The driver of a forging manipulator sits on a raised platform that is reached by a ladder at its outer edge. Beside the ladder a short length of that edge is open. A rail has to close it.

Datum: the platform's rear edge and its floor.
- Free length along the outer edge: from a neighbouring rail's face at 62 mm to the ladder's stile at 575 mm.
- The neighbouring rail's top is about 760 mm up, and its middle bar, 32 mm round, 410 mm up. Both lines should continue.
- A person leans on it with 1 kN outward at the top.
- Climbers grip it, so no sharp ends or corners.
- Fixed to the steel floor for good.
- Six a year.

A hoop bent from one tube has no ends to catch a sleeve. I use 45 mm S235 tube with a 4 mm wall, its legs 450 mm apart on centres. That makes 495 mm overall, in a gap of 513.

The top's centre line is 1,080 mm up, so the tube ends at 1,102 mm. The platform's floor lies 1,140 mm above the ground, and a guard rail over such a drop has to be at least 1,100 mm high. Level with its neighbour, at 762 mm, this one would be 338 mm short, and a standing person could fall over it. Both corners are bent to 170 mm radius, which leaves 110 mm straight between them.

Leaning with 1 kN puts 0.5 × 1,080 = 540 Nm on each leg's foot. The tube's section modulus is 4,860 mm³, so the stress is 111 MPa.

Holes of 32.2 mm go through both legs at 410 mm for the middle bar, and at 740 mm for a second bar of the same size. Without the second, 631 mm would lie open between the middle bar and the top, and 500 mm is the most allowed. The holes run lengthwise and cost the legs about a quarter of their strength there. At the middle bar the bending moment is 0.5 × 670 = 335 Nm on three quarters of the section modulus, or 92 MPa. S235 bears both this and the stress at the foot.

The neighbouring rail is too low for the same reason. I ask its designer to raise its top's centre line to 1,080 mm as well, and to give it a second 32 mm bar at 740 mm, so that all three lines continue. Until then its top runs on in my second bar, but a person can still fall over that rail.

The model, in CadQuery:

```python
"""Side rail.

X runs forward along the platform's outer edge, Y up. The origin is on the floor, in the middle of the rear leg,
90 mm ahead of the platform's rear edge.
"""

import cadquery as cq

SLIP = 0.2
TUBE_D, TUBE_WALL, TUBE_R, BAR_D = 45, 4, 170, 32
STAGE_RAIL_H = 1080  # the tube's top has to be at least 1100 above the floor
STAGE_RAIL_MID, STAGE_RAIL_HIGH = 410, 740  # the two bars
SIDE_RAIL_L = 450


def hoop(length, height):
    return (
        cq.Workplane("XY")
        .moveTo(0, 0)
        .lineTo(0, height - TUBE_R)
        .tangentArcPoint((TUBE_R, height), relative=False)
        .lineTo(length - TUBE_R, height)
        .tangentArcPoint((length, height - TUBE_R), relative=False)
        .lineTo(length, 0)
    )


def handrail(length, height, *bars):
    """A hoop whose legs are drilled for bars at these heights."""
    rail = (
        cq.Workplane("XZ")
        .circle(TUBE_D / 2)
        .circle(TUBE_D / 2 - TUBE_WALL)
        .sweep(hoop(length, height))
    )
    bores = (
        cq.Workplane("YZ", origin=(-TUBE_D, 0, 0))
        .pushPoints([(bar, 0) for bar in bars])
        .circle((BAR_D + SLIP) / 2)
        .extrude(length + 2 * TUBE_D)
    )
    return rail.cut(bores)


result = handrail(SIDE_RAIL_L, STAGE_RAIL_H, STAGE_RAIL_MID, STAGE_RAIL_HIGH)
```
